A 12 kg battery slides by hand into a sheet-metal cage and has to find its socket at the back. Design the rail that carries and guides its right edge, seen from the door; 200 a year.

Datum: the cage's middle, and the top of its floor. The battery is 172 deep and 266 wide, with 8 mm radii along its lower edges. Seated, its back is at -87. Under the deck that roofs the cage, a keeper's hook stops the battery's top there too. The hand pushes at a grip 154 above the battery's underside. The cage's back wall is at -90.5 and its side wall 143.5 from the middle. The floor is 1.5 thick, drilled 4.5 at -70 and at +20, both 123.5 from the middle, for M4 x 10 screws from below.

At the door, a hinge leaf starts at +66 and its knuckle stands 8 above the floor; the battery comes in over that. A hard landing doubles the weight. The socket must take none of it, nor the push of the battery going home. Wet and gritty outdoors.

The battery should slide without grease or scratches, so I mill the rail from acetal, which also ignores water. Load is no issue: half of twice 12 kg is 118 N, spread over a bed 126 long.

The bed is 10 high, which puts the seated battery 2 clear of the hinge's knuckle. At the door a 25 mm ramp starts only 1.5 high. A battery coming off the knuckle at 8 lands on the slope and is lifted the last 2.

A lip guides the side with 0.5 of play. It stands 12 over the bed, because the battery's lower 8 mm is rounded and gives nothing to guide. Its entry opens by 4 over 30. At the back, a stop 3.5 thick fills the space to the cage's wall and takes the push at the battery's foot. It can't do so alone: it reaches only 12 up the battery, and the hand pushes at 154. From 118 N x 86 / 142, about 70 N, the battery would tip and its top press on the socket. The keeper's hook stops the top, so the battery must not go in before the keeper is fitted.

The M4 threads go through the bed. The screws reach 8.5 of its 10, and can't touch the battery.

CAD program (build123d, mm):

```python
"""Pack rail. Bears the pack close to the cage's side and guides it onto its socket: y outward from the face of the lip."""

from build123d import *

CAGE_D = 184
CAGE_T = 1.5
PACK = (172, 266, 194)
PACK_X = -1
RAIL_END = 64
RAIL_W = 25
RAIL_H = 22
RAIL_BED = 10
RAIL_LIP = 6
RAIL_BOLTS = (-70, 20)
RAIL_BOLT_Y = -10
RAIL_RAMP, RAIL_TOE, LIP_START, LIP_LEAD = 25, 1.5, -72, (30, 4)
BACK_FACE = CAGE_T - CAGE_D / 2
PACK_BACK = PACK_X - PACK[0] / 2
HIGH = (Align.CENTER, Align.CENTER, Align.MAX)
Z = Vector(0, 0, 1)


def bore(at, d, depth):
    """A flat-bottomed hole, down from each of the places."""
    with Locations(*at):
        Cylinder(d / 2, depth, align=HIGH, mode=Mode.SUBTRACT)


def rail_lips():
    """In plan: the lip beside the pack, which opens toward the door, and the stop behind it."""
    end = RAIL_END - RAIL_RAMP
    with BuildSketch() as lips:
        Polygon((LIP_START, 0), (end - LIP_LEAD[0], 0), (end, LIP_LEAD[1]), (end, RAIL_LIP), (LIP_START, RAIL_LIP), align=None)
        with Locations((BACK_FACE, RAIL_LIP)):
            Rectangle(PACK_BACK - BACK_FACE, RAIL_W, align=(Align.MIN, Align.MAX))
    return lips.sketch


def rail_side():
    """The ramp starts below the hinge's knuckle, and runs on up through the lip."""
    run = RAIL_RAMP * (RAIL_H - RAIL_TOE) / (RAIL_BED - RAIL_TOE)
    with BuildSketch() as side:
        Polygon((BACK_FACE, 0), (RAIL_END, 0), (RAIL_END, RAIL_TOE), (RAIL_END - run, RAIL_H), (BACK_FACE, RAIL_H), align=None)
    return Plane.XZ * side.sketch


with BuildPart() as part:
    with Locations((BACK_FACE, RAIL_LIP, 0)):
        Box(RAIL_END - BACK_FACE, RAIL_W, RAIL_BED, align=(Align.MIN, Align.MAX, Align.MIN))
    extrude(rail_lips(), amount=RAIL_H, dir=Z)
    extrude(rail_side(), amount=RAIL_W, both=True, mode=Mode.INTERSECT)
    bore([(x, RAIL_BOLT_Y, RAIL_BED) for x in RAIL_BOLTS], 4, RAIL_BED)

result = part.part
```
